The driven axle of a small indoor vehicle turns in two ball bearings, and the one that floats endwise needs something to keep its 42 mm outer ring from walking out of its housing; it carries no thrust, because the other bearing locates the axle. From the axle's centre, the housing face reaches 32.5 mm to each side, 33 mm up and 27 mm down, with M5 threads 26.5 mm to each side at heights of +6 and -18 mm, and a 25 mm sleeve turns through the middle. A fixed rail stands 10 mm from that face at the closest, and 60 pieces a year are wanted.

With no thrust to carry, this is a stop and not a bearing cap, so a flat plate is enough. I cut it by laser from 3 mm aluminium 5052-H32, then tumble and anodise it.

The bore settles the function. At 37 mm it laps the 42 mm outer ring by 2.5 mm all round, and leaves 6 mm around the turning sleeve.

The plate is 67 × 54 mm with 4 mm corners. Its lower edge is level with the housing's, and it covers all four threads. The holes are 5.5 mm, since nothing has to be centred by them.

Plate and M5 button heads together stand 5.8 mm off the housing, so about 4 mm remain to the rail.

The part in build123d (millimetres):

```python
"""Bearing retainer."""

from build123d import *

X = Vector(1, 0, 0)
Y = Vector(0, 1, 0)
ORIGIN = (0, 0, 0)
CUT = Mode.SUBTRACT


def grid(xs, ys, zs):
    """Every point with one of these x, y and z."""
    xs, ys, zs = (v if isinstance(v, (list, tuple, range)) else [v] for v in (xs, ys, zs))
    return [Vector(x, y, z) for x in xs for y in ys for z in zs]


def about(middle, span):
    return middle - span / 2, middle + span / 2


CLEAR = {3: 3.4, 4: 4.5, 5: 5.5, 6: 6.6, 8: 9}
ROCKER_W = 65
BEARING_D = 42
HOUSING_PITCH = 53
HOUSING_HOLES = grid(about(0, HOUSING_PITCH), 0, (-18, 6))
RETAINER_T = 3


def facing(at, way, x_dir=None):
    """A plane at a point, with its normal along way."""
    return Plane(Vector(at), x_dir=x_dir or (Y if abs(way.X) > 0.9 else X), z_dir=way)


def on(at, way, x_dir=None):
    return facing(at, way, x_dir).location


def rods(points, way, d, length, mode=Mode.ADD):
    with Locations(*[on(p, way) for p in points]):
        Cylinder(d / 2, length, align=(Align.CENTER, Align.CENTER, Align.MIN), mode=mode)


def pad(at, way, size, r, depth, mode=Mode.ADD):
    """A rectangle with round corners, extruded along way."""
    with BuildSketch(facing(at, way), mode=Mode.PRIVATE) as shape:
        RectangleRounded(*size, r) if 2 * r < min(size) else SlotOverall(max(size), min(size), rotation=90 * (size[1] > size[0]))
    extrude(shape.sketch, depth, dir=way, mode=mode)


with BuildPart() as retainer:
    pad(ORIGIN, Y, (ROCKER_W + 2, 54), 4, RETAINER_T)
    rods([ORIGIN], Y, BEARING_D - 5, RETAINER_T, CUT)
    rods(HOUSING_HOLES, Y, CLEAR[5], RETAINER_T, CUT)

result = retainer.part
```
